This is the steel core of a switch's hand lever. It swings 160° on a cabinet front, from 10° off the panel at the bottom to 10° off it at the top. Distances count from the pivot.

- Pivot: an 11 mm sleeve.
- A steel disc of 32.5 mm radius is permanently fixed to each face. Between the discs, a link 5 mm thick with an eye 17 mm wide turns on a pin 20 mm from the pivot, on the side away from the handle.
- End stops: the front face of the steel base, 17 mm behind the pivot. It has a slot 12.8 mm wide that reaches 29 mm above and below the pivot, and the discs dip into it.
- A soft plastic grip, 21 mm across at its mouth, covers the lever from 96 to 180 mm. It is pushed on by hand and must stay on.
- 250 N at the grip's tip against either stop, without lasting bend.
- 4,000 a year, indoors; no die can be made for it.

The arm must swing 160°, stop solidly and carry the grip. All of that fits in one flat outline, so it is laser-cut from 6 mm S355 without a die, then welded to its discs and zinc-plated. The 6 mm also spaces the discs for the 5 mm link.

The hub has only a 10 mm radius, which leaves 1.5 mm to the link's eye.

Below it the arm widens into a root with two flanks, each 17 mm from the pivot and tilted 10° to the arm. They land flat on the base at the two ends of the swing. The root's 36.5 mm radius takes them 3.3 mm past the slot's end. The stop force is 250 x 180 / 30.6 = 1.5 kN, or 74 MPa over 3.3 x 6 mm.

The arm is 24 mm wide, then steps down to a 16.5 mm tang, and the step stops the grip. Here the bending stress is 250 x 84 / 272 = 77 MPa. Three pairs of barbs, 0.8 mm high, slope toward the tip, so the grip slides on but not off.

The model, in OpenSCAD:

```openscad
// Lever arm.

$fn = 96;

eps = 0.01;
PLAY = 0.2;
STAND_OFF = 17;
SLEEVE_D = 11;  // the lever turns on this sleeve
SWING = 160;
HANDLE_R = 180;
PARK = (180 - SWING) / 2;
ARM_T = 6;
ARM_W = 24;
ARM_ROOT = 14;
ARM_HUB_R = 10;
STOP_R = 36.5;
TANG_W = 16.5;
TANG_L = 70;
TANG_LEAD = 2;
BARB_H = 0.8;
BARB_L = 6;
BARBS_AT = [30, 40, 50];
GRIP_L = 84;

// Half the width between the flanks at height y
function flank(y) = (STAND_OFF - y * sin(PARK)) / cos(PARK);

// The root lies between the discs; its two flanks stop on the drive base
module root() {
    low = -2 * STOP_R;
    intersection() {
        circle(STOP_R, $fn = 192);
        polygon([
            [-flank(-ARM_ROOT), -ARM_ROOT],
            [-flank(low), low],
            [flank(low), low],
            [flank(-ARM_ROOT), -ARM_ROOT]
        ]);
    }
}

module hub() {
    translate([-ARM_HUB_R, -ARM_ROOT - eps])
        square([2 * ARM_HUB_R, ARM_ROOT + eps]);
    circle(ARM_HUB_R);
}

module tang() {
    end = GRIP_L - HANDLE_R - TANG_L;
    polygon([
        [TANG_W / 2, -ARM_ROOT],
        [-TANG_W / 2, -ARM_ROOT],
        [-TANG_W / 2, end + TANG_LEAD],
        [-TANG_W / 2 + TANG_LEAD, end],
        [TANG_W / 2 - TANG_LEAD, end],
        [TANG_W / 2, end + TANG_LEAD]
    ]);
    for (depth = BARBS_AT)
        translate([0, GRIP_L - HANDLE_R - depth])
            polygon([
                [TANG_W / 2 + BARB_H, 0],
                [-TANG_W / 2 - BARB_H, 0],
                [-TANG_W / 2, -BARB_L],
                [TANG_W / 2, -BARB_L]
            ]);
}

module shape() {
    root();
    hub();
    translate([-ARM_W / 2, GRIP_L - HANDLE_R])
        square([ARM_W, HANDLE_R - GRIP_L - ARM_ROOT]);
    tang();
}

linear_extrude(ARM_T)
    difference() {
        shape();
        circle((SLEEVE_D + PLAY) / 2);
    }
```
